Three thin shells make up a robot's head: two in front, one above the other, and one behind. They meet edge to edge in an upright plane and are bonded for good, but 3 mm edges alone give too little glue area and nothing to line them up. Design the part that does both from inside.

In that plane the shells' inner outline is an oval, 348 mm wide and 254 mm high; take its centre as datum. They are ABS and curve away gently to front and rear. The lower front shell begins 53 mm below the datum and has a round throat of 69 mm radius about the vertical axis, where the neck comes up, and it must stay free. A 230 x 114 mm circuit board, its middle 11 mm above the datum, has to pass through the plane from behind.

The head may be pushed with 75 N. 120 a year, indoors.

The job needs a curved strip that follows the oval closely. I rout it from 10 mm ABS sheet in one flat piece: it needs no mould and bonds to the ABS shells with the same glue. A laser would melt and char ABS this thick, and the fumes contain hydrogen cyanide.

The 10 mm thickness lies half on each side of the joint, so every shell gets a 5 mm wide bond besides its edge. The outer edge can stay square, because the shells fall away by less than 0.1 mm over those 5 mm. It is cut 0.2 mm inside them to leave room for glue.

The strip is nearly 8 mm deep, which keeps it stiff enough to hold the shells in line while the glue sets and leaves the way free for the board.

Seen from the centre, it runs through about 283 degrees and is open at the bottom. A full ring would cross the throat. The ends stop about 87 mm to either side of the middle, outside the throat's 69 mm, and still reach past the joint between the two front shells.

The part in OpenSCAD (millimetres):

```openscad
// Head rib, lying flat: the oval's centre is at x = y = 0, y points up the head and z to its front, and the shells' joint lies at z = 5.

$fn = 360;

WALL = 3;
BOND = 0.1; // glue line
// the strip's thickness across the joint, and how far it reaches in from the shells
LAP_W = 10;
LAP_DEPTH = 8;
HEAD_RIB_ANGLES = [-60, 240]; // the ellipse's parameter at the ends, not the angles seen from its centre
HEAD_R = 177;
HEAD_H = 130;

function evenly(start, end, count) = [for (k = [0:count]) start + k * (end - start) / count];

function reversed(points) = [for (k = [len(points) - 1:-1:0]) points[k]];

// The line's points, moved to its left by distance.
function inset(line, distance) = [
    for (k = [0:len(line) - 1])
        let (along = line[min(k + 1, len(line) - 1)] - line[max(k - 1, 0)])
            line[k] + distance * [-along.y, along.x] / norm(along)
];

// Anticlockwise arc from a through b to c, without c itself.
function arc(a, b, c) =
    let (
        u = b - a,
        v = c - a,
        centre = a + [v.y * (u * u) - u.y * (v * v), u.x * (v * v) - v.x * (u * u)] / (2 * cross(u, v)),
        r = norm(a - centre),
        start = atan2(a.y - centre.y, a.x - centre.x),
        sweep = 2 * asin(norm(v) / (2 * r)),
        steps = ceil($fn * sweep / 360)
    )
    [for (i = [0:steps - 1]) centre + r * [cos(start + sweep * i / steps), sin(start + sweep * i / steps)]];

// Arcs through the points, each over three of them.
function arcs(points) = [
    for (k = [0:2:len(points) - 3])
        each arc(points[k], points[k + 1], points[k + 2]),
    points[len(points) - 1]
];

// Cut from thick sheet; its back follows the line's points in arcs, anticlockwise, twice BOND inside them.
module rib(line, depth, thickness) {
    back = arcs(inset(line, 2 * BOND));
    front = arcs(inset(line, depth));
    linear_extrude(height = thickness)
        polygon(concat(back, reversed(front)));
}

shrink = sqrt(1 - pow(LAP_W / 2 / (HEAD_R - WALL), 2));

rib(
    [for (angle = evenly(HEAD_RIB_ANGLES[0], HEAD_RIB_ANGLES[1], 40))
        shrink * [(HEAD_R - WALL) * cos(angle), (HEAD_H - WALL) * sin(angle)]],
    LAP_DEPTH,
    LAP_W
);
```
